This part fixes a cabinet fan's motor to the host's bracket and carries the stator and both bearings. Heights run forward from the bracket's face.

- Bracket: 100 mm centring hole, four M6 screws on 115 mm, 12 mm deep.
- Stator core: 38 mm bore, from 39 to 95 mm; a 3 mm pin keys it.
- Rear bearing: 28 × 8, from 5 to 13 mm, held both ways.
- Front bearing: 32 × 9, from 93 to 102 mm, sliding on a 1.6 mm spring behind it.
- Windings end at 17 mm, within 91 mm diameter.
- Rotor's rear face: 161 mm across, turning at 28 mm.
- Behind: room to splice six leads to an 8.1 mm cable that leaves sideways; cable clamp (two M3, 21 mm apart, 36.5 mm off axis), M4 earth screw, 92 mm cover (two M3, 40 mm apart), outer face at −11 mm.

The rotor weighs 4 kg; torque is 1.4 N m. Air is −20 to 70 °C, with condensation. Yearly: 20,000.

Bearings, stator and bracket must line up, so one piece carries them all: an A380 die casting, turned on its seats. At 20,000 a year the die is worthwhile.

A central tube takes the core 0.04 mm tight. Cooling to −20 °C loses about 0.015 mm of that, since aluminium shrinks more than steel. The tight length ends at 83 mm and the tube drops to 37.8 mm, so the core can't pinch the front bearing, whose pocket starts at 91.4 mm. The rear seat has a shoulder in front and a circlip groove behind.

The floor lies from 12 to 15 mm, about 2 mm behind the windings, with two 20 mm windows for the leads. Behind it is the terminal chamber, where six ribs 3.5 mm wide brace the tube against rocking. A 12 mm channel lets the cable out, and two weep holes beside it drain the chamber when the cable points down. The 132 mm rim stops at 26 mm, 2 mm clear of the rotor. Walls are about 3 mm, with 2° draft on ribs and channels.

The part in CadQuery (millimetres):

```python
"""Stator flange.

z points forward, and z = 0 lies 35 mm in front of the bracket's face; the cable leaves along +x.
"""

from math import cos, radians, sin, tan
import cadquery as cq

CORE_Z = 4
FRONT_D = 32
FRONT_W = 9
FRONT_BEARING_Z = 58
REAR_D = 28
REAR_W = 8
REAR_BEARING_Z = -30
REAR_SEAT_D = REAR_D - 0.015
WAVE_H = 1.6
BORE_GROOVE_D = 29.4
BORE_GROOVE_W = 1.3
SEAT_MOUTH_Z = -34
CORE_TIGHT, CORE_SEAT_Z, TUBE_END_D = 0.04, 48, 37.8  # the core's grip lasts down to -20 C, and stops short of the front bearing
PIN_D, PIN_L, PIN_R, PIN_AT, PIN_Z = 3, 6, 14.5, 45, 52  # keys the core before its fit begins
FLANGE_D, FLANGE_Z, MOUNT_Z, WALL, DRAFT, EDGE_R = 132, -9, -35, 3, 2, 2
MOUNTS, MOUNT_AT, MOUNT_PCD, MOUNT_DEPTH = 4, 45, 115, 12  # ISO metric M6 for the bracket
STEP_D, STEP_Z = 100, -46  # centres the fan in the bracket
CHAMBER_R, FLOOR_Z, TUBE_D, REAR_HUB_D = 44, -23, 38, 36
TUBE_BORE, TUBE_NECK = 29, 26  # at the front and rear shoulders
BRACES_AT, BRACE_W, BRACE_Z = (45, 90, 165), 3.5, -34  # ribs that keep the tube from rocking, to both sides
WINDOW_D, WINDOW_R, WINDOW_AT = 20, 33, 135
WEEP_R, WEEP_AT = 41, 30  # drains at the chamber's low side
EARTH_R = 37
EARTH_AT = 45
EARTH_Z = -35
CHANNEL_W, SPARE_W, SPARE_DEPTH, SPARE_R, DRAIN_D, DRAIN_Z = 12, 10, 5, 48.5, 3, -40
CABLE_Z = -29
CLAMP_X = 36.5
CLAMP_L = 28
CLAMP_W = 7
CLAMP_PITCH = 21
CLAMP_BORE = 7.6
COVER_D, COVER_T, COVER_PITCH = 92, 2.5, 40
TUBE_Z = FRONT_BEARING_Z + FRONT_W
WAVE_Z = FRONT_BEARING_Z - WAVE_H
SHOULDER_Z = REAR_BEARING_Z + REAR_W
COVER_Z = STEP_Z + COVER_T


def polar(r, angle):
    return r * cos(radians(angle)), r * sin(radians(angle))


MOUNT_HOLES = [polar(MOUNT_PCD / 2, MOUNT_AT + 360 / MOUNTS * i) for i in range(MOUNTS)]
COVER_HOLES = [(0, side * COVER_PITCH / 2) for side in (1, -1)]
CLAMP_HOLES = [(CLAMP_X, side * CLAMP_PITCH / 2) for side in (1, -1)]
EARTH_HOLE = polar(EARTH_R, EARTH_AT)
WINDOWS = [polar(WINDOW_R, side * WINDOW_AT) for side in (1, -1)]
PIN_PLACE = cq.Plane(origin=(*polar(PIN_R, PIN_AT), PIN_Z), xDir=(0, 0, -1), normal=(*polar(1, PIN_AT), 0))
FLANGE_TAPS = [  # places, face, thread, tap drill, thread depth, drill depth
    (MOUNT_HOLES, MOUNT_Z, 6, 5, MOUNT_DEPTH, MOUNT_DEPTH + 4),
    (COVER_HOLES, COVER_Z, 3, 2.5, 9, 11),
    (CLAMP_HOLES, CABLE_Z, 3, 2.5, 10.5, 12),
    ([EARTH_HOLE], EARTH_Z, 4, 3.3, 8, 11),
]


def turned(*corners):
    """A solid of revolution from corners (r, z) or (r, z, fillet radius)."""
    points = [c[:2] for c in corners]
    section = cq.Sketch().polygon(points + points[:1])
    for r, z, radius in (c for c in corners if len(c) == 3):
        section.reset().vertices(cq.selectors.NearestToPointSelector((r, z, 0))).fillet(radius)
    return cq.Workplane("XZ").placeSketch(section.reset()).revolve(360, (0, 0, 0), (0, 1, 0))


def bar(angle, r, length, width, z, height):
    """A drafted bar that runs outward from radius r and narrows away from height z."""
    return (
        cq.Workplane("XY", origin=(0, 0, z))
        .center(r + length / 2, 0)
        .rect(length, width)
        .extrude(height, taper=DRAFT)
        .rotate((0, 0, 0), (0, 0, 1), angle)
    )


def cones(places, z, bottom_r, top_r, height):
    """Upright cones that stand at height z."""
    cone = cq.Solid.makeCone(bottom_r, top_r, height)
    return cq.Workplane("XY", origin=(0, 0, z)).pushPoints(places).eachpoint(lambda loc: cone.moved(loc), True)


def flange_body(stock=0):
    """The stator flange before drilling, with so much stock on the mounting face and the step."""
    rim, step, tube, seat = FLANGE_D / 2, STEP_D / 2 + stock, (TUBE_D + CORE_TIGHT) / 2, FRONT_D / 2
    face, back, floor, bore = MOUNT_Z - stock, MOUNT_Z + WALL, FLOOR_Z + WALL, TUBE_BORE / 2
    hub, end = REAR_HUB_D / 2, TUBE_END_D / 2
    boss = (  # runs into the outer wall
        cq.Workplane("XY", origin=(0, 0, back))
        .placeSketch(cq.Sketch().rect(12.5, 12.5).vertices("<X").fillet(6).reset())
        .extrude(MOUNT_DEPTH + 5, taper=1.5)
        .translate((MOUNT_PCD / 2, 0, 0))
    )
    body = turned(
        (rim, FLANGE_Z), (rim, FLANGE_Z - WALL), (rim - 0.5, face, EDGE_R), (step + stock / 2, face), (step, STEP_Z + 1), (step - 1, STEP_Z),
        (COVER_D / 2 + 0.6, STEP_Z), (COVER_D / 2 + 0.4, COVER_Z), (CHAMBER_R + 0.7, COVER_Z), (CHAMBER_R, FLOOR_Z, 1),
        (hub + 0.7, FLOOR_Z, 1), (hub, COVER_Z), (0, COVER_Z), (0, TUBE_Z), (end - 0.5, TUBE_Z), (end, TUBE_Z - 1.5),
        (end, CORE_SEAT_Z + 1), (tube, CORE_SEAT_Z), (tube, CORE_Z), (tube + 1, CORE_Z), (tube + 1.5, floor, 1.5), (CHAMBER_R + WALL, floor, 2),
        (CHAMBER_R + WALL + 0.6, back, 1.5), (rim - WALL - 0.8, back, 1.5), (rim - WALL, FLANGE_Z),
    )
    mount_angles = [MOUNT_AT + 360 / MOUNTS * i for i in range(MOUNTS)]
    for angle in mount_angles:
        body = body.union(boss.rotate((0, 0, 0), (0, 0, 1), angle))
    for angle in mount_angles:  # ties each boss to the chamber
        body = body.union(bar(angle, CHAMBER_R + 1, MOUNT_PCD / 2 - CHAMBER_R, BRACE_W + 1, back, floor - back - EDGE_R - 0.5))
    for angle in BRACES_AT:
        for side in (1, -1):
            body = body.union(bar(side * angle, hub - 1, CHAMBER_R - hub + WALL, BRACE_W, FLOOR_Z, BRACE_Z - FLOOR_Z))
    for angle, width, z in ((0, CHANNEL_W, floor), (-90, SPARE_W, back + SPARE_DEPTH)):  # metal under both channels
        body = body.union(bar(angle, CHAMBER_R + 0.5, rim - CHAMBER_R - 2, width + 2 * WALL + 1, back, z - back))
    for places, z, r in ((COVER_HOLES, COVER_Z, 3.5), ([EARTH_HOLE], EARTH_Z, 4)):
        body = body.union(cones(places, z, r, r + 0.6, FLOOR_Z - z + 1))
    cradle = (  # cradle under the cable clamp
        cq.Workplane("XY", origin=(CLAMP_X, 0, FLOOR_Z))
        .slot2D(CLAMP_L + 0.5, CLAMP_W + 0.5, 90)
        .extrude(CABLE_Z - FLOOR_Z, taper=DRAFT)
    )
    cable = (
        cq.Workplane("YZ", origin=(CLAMP_X, 0, CABLE_Z))
        .circle(CLAMP_BORE / 2)
        .extrude((CLAMP_W + 2) / 2, both=True)
    )
    body = body.union(cradle).cut(cable)
    # the cable's channel, and a spare one that stays shut
    for angle, width, r, z in ((0, CHANNEL_W, CHAMBER_R - 2, FLOOR_Z), (-90, SPARE_W, SPARE_R, MOUNT_Z + SPARE_DEPTH)):
        flare = (z - STEP_Z) * tan(radians(DRAFT))  # wider at the open side
        body = body.cut(bar(angle, r - flare, rim + 2 * flare, width + 2 * flare, STEP_Z, z - STEP_Z))
    body = body.cut(cones(WINDOWS, FLOOR_Z, WINDOW_D / 2 - 0.3, WINDOW_D / 2, WALL))  # for the leads
    weeps = [polar(WEEP_R, side * WEEP_AT) for side in (1, -1)]
    body = body.cut(cones(weeps, FLOOR_Z, DRAIN_D / 2 + 0.3, DRAIN_D / 2 + 0.6, WALL))
    return body.cut(turned(
        (0, COVER_Z), (REAR_D / 2 + 0.8, COVER_Z), (REAR_D / 2 + 0.4, SEAT_MOUTH_Z - 1),
        (REAR_SEAT_D / 2, SEAT_MOUTH_Z), (REAR_SEAT_D / 2, SHOULDER_Z), (TUBE_NECK / 2, SHOULDER_Z),
        (bore, WAVE_Z), (seat, WAVE_Z), (seat, TUBE_Z - 0.5), (seat + 0.5, TUBE_Z), (0, TUBE_Z),
    ))


flange = flange_body().cut(
    cq.Workplane("XY", origin=(0, 0, REAR_BEARING_Z - BORE_GROOVE_W)).circle(BORE_GROOVE_D / 2).extrude(BORE_GROOVE_W)
)
for places, z, thread, drill, thread_depth, drill_depth in FLANGE_TAPS:
    taps = cq.Workplane("XY", origin=(0, 0, z)).pushPoints(places)
    flange = flange.cut(taps.circle(thread / 2).extrude(thread_depth))
    taps = cq.Workplane("XY", origin=(0, 0, z)).pushPoints(places)
    flange = flange.cut(taps.circle(drill / 2).extrude(drill_depth))
# lets condensate out when this side is down
flange = flange.cut(cq.Workplane("XZ", origin=(0, -SPARE_R, DRAIN_Z)).circle(DRAIN_D / 2).extrude(-2 * WALL))
flange = flange.cut(cq.Workplane(PIN_PLACE).circle(PIN_D / 2).extrude(PIN_L, both=True))

result = flange
```
